A servo motor reads its position from a glass disc and a ring magnet at the tail of its shaft. One hub carries both. Distances run backward from the shaft's shoulder.

- Shaft: 11.99 mm stub, 11.5 mm long, behind a 16 mm shoulder.
- Code disc: 50.6 mm outside, 20 mm bore, 0.6 mm thick. It runs in a reader slot that spans 2.7 to 4.5 mm. The reader's body begins 19.5 mm from the axis.
- Ring magnet: 28 mm outside, 17 mm bore, 3 mm thick. A sensor board lies at 14 mm, and the magnet should run close to it.
- Disc and magnet are centred before they are fixed.
- The hub must turn freely on the shaft for timing, then hold at 4,000 rpm.
- Up to 112 °C.
- 2,500 a year.

Disc and magnet must run true to the bore, so the bore and both seats are turned in one chucking, from 6061-T6 bar.

The hub stops on the shaft's shoulder with a flange 26 mm in diameter and 3.4 mm thick. The disc lies on it and runs from 3.4 to 4.0 mm, with 0.7 and 0.5 mm of air in the reader's slot. At 13 mm long, the hub brings the magnet's face to 1 mm from the board.

The seats are 19.85 and 16.85 mm in diameter, 0.15 mm under the bores of disc and magnet. That leaves room to centre each before its glue sets. The steps fall toward the tail, so both go on from one side.

Timing rules out a key or a flat. An M3 set screw, 7 mm from the shoulder and between the two seats, bears on the round stub at any angle. The wall gives it 3.9 mm of thread.

The model, in CadQuery:

```python
"""Encoder hub. z runs forward from its tail end (z = 0) to the shaft's shoulder (z = 13)."""

import cadquery as cq

LEAD_IN = 0.5
BREAK = 0.3
STUB_D = 12
HUB_L = 13
HUB_FLANGE_D = 26
HUB_FLANGE_T = 3.4
HUB_D = 20
HUB_NOSE_D = 17
HUB_SCREW_AT = 6
POLE_RING_T = 3
DISC_PLAY = 0.15  # disc and magnet are centred before their glue sets
HUB_STEPS = [(HUB_NOSE_D - DISC_PLAY, 0), (HUB_D - DISC_PLAY, POLE_RING_T), (HUB_FLANGE_D, HUB_L - HUB_FLANGE_T)]


def stepped(steps, way, edge=LEAD_IN):
    """Outline of rising steps, each with a chamfer; way is +1 or -1 along z."""
    points = []
    for d, z in steps:
        points += [(points[-1][0], z)] if points else []
        points += [(d / 2 - edge, z), (d / 2, z + way * edge)]
    return points


hub = (
    cq.Workplane("XZ")
    .polyline([(STUB_D / 2, 0), *stepped(HUB_STEPS, 1, BREAK), (HUB_FLANGE_D / 2, HUB_L), (STUB_D / 2, HUB_L)])
    .close()
    .revolve(360, (0, 0), (0, 1))
)
hub = hub.faces(">Z").edges().chamfer(LEAD_IN)
hub = hub.faces("<Z").edges(cq.selectors.RadiusNthSelector(0)).chamfer(LEAD_IN)

# the set screw's hole runs from the axis towards +y
screw_hole = cq.Workplane("XZ", origin=(0, 0, HUB_SCREW_AT)).circle(3 / 2).extrude(-HUB_D)

result = hub.cut(screw_hole)
```
